Design the propeller of a bath toy that swims at about 4,500 rpm, with 0.6 mN·m at the blades and 1.75 mN·m when stalled, turning anticlockwise seen from behind. From the end face of the tail boss, a 2.0 mm steel shaft stands out 10.7 mm; its last 7.6 mm carry four knurled bands, 2.16 mm across, 1 mm long and 2 mm apart from start to start. The toy's feet stand 25 mm apart on either side and end 16 mm behind the boss, and a child who pulls with 90 N must not get the propeller off.

The shaft has no thread or flat, so the knurl must both drive the propeller and hold it. The bore is 1.96 mm, pressed on 9.7 mm deep. PP is tough enough to stretch over the 2.16 mm bands and close behind each one. A 90 N pull is still to be tested.

The bore is blind and 11 mm deep, so the shaft never bottoms, and its mouth is flared for starting. The hub is 7 mm across and 13.8 mm long with a rounded end. It starts 1 mm clear of the boss and ends short of the feet's tips.

Two broad round blades, 1.1 mm thick, sweep 21 mm and leave 2 mm to each foot. They are left-handed to suit the rotation. The 8 mm pitch gives 8 x 75 rev/s = 0.6 m/s before slip. The mould parts along the blades' chords, so it needs no slides.

The model, in build123d:

```python
"""Propeller. X runs aft along the shaft, from the front of the hub, 1 mm behind the end face of the tail boss."""

import math
from build123d import *

PROP_D, PROP_PITCH, BLADES = 21, 8, 2  # left-handed
HUB_D, HUB_L = 7, 13.8
PROP_BORE, PROP_BORE_L = 1.96, 11  # pressed on the shaft's knurl
BLADE_X, BLADE_W, BLADE_H, BLADE_T = 9.8, 14.5, 8.4, 1.1


def turned(*points):
    """A solid of revolution about X through points (x, radius)."""
    with BuildPart() as solid:
        with BuildSketch():
            Polygon(*points, align=None)
        revolve(axis=Axis.X)
    return solid.part


def rim_at(solid, x):
    """The outer circle of a turned solid at x."""
    return solid.edges().filter_by(GeomType.CIRCLE).filter_by_position(Axis.X, x - 0.01, x + 0.01).sort_by(SortBy.RADIUS)[-1]


def blade_planes():
    """Each section of a blade: its plane, twisted to the pitch, and its chord."""
    middle = (PROP_D - BLADE_H) / 2 - 0.2
    for angle in (-65, -40, -15, 10, 35, 55, 70, 80):
        r = middle + BLADE_H / 2 * math.sin(math.radians(angle))
        lean = math.atan2(PROP_PITCH, 2 * math.pi * max(r, HUB_D / 2))
        yield Plane((BLADE_X, 0, r), (math.sin(lean), math.cos(lean), 0), (0, 0, 1)), BLADE_W * math.cos(math.radians(angle))


with BuildPart() as blade:
    for plane, chord in blade_planes():
        with BuildSketch(plane):
            SlotOverall(chord, BLADE_T)
    loft()
with BuildPart() as propeller:
    add(turned((0, 0), (0, HUB_D / 2 - 0.2), (BLADE_X, HUB_D / 2), (HUB_L, HUB_D / 2 - 0.1), (HUB_L, 0)))
    fillet(rim_at(propeller, HUB_L), HUB_D / 3)
    for n in range(BLADES):
        add(blade.part, rotation=(n * 360 / BLADES, 0, 0))
    add(turned((0, 0), (0, PROP_BORE / 2 + 0.4), (0.5, PROP_BORE / 2), (PROP_BORE_L, PROP_BORE / 2), (PROP_BORE_L, 0)), mode=Mode.SUBTRACT)

result = propeller.part
```
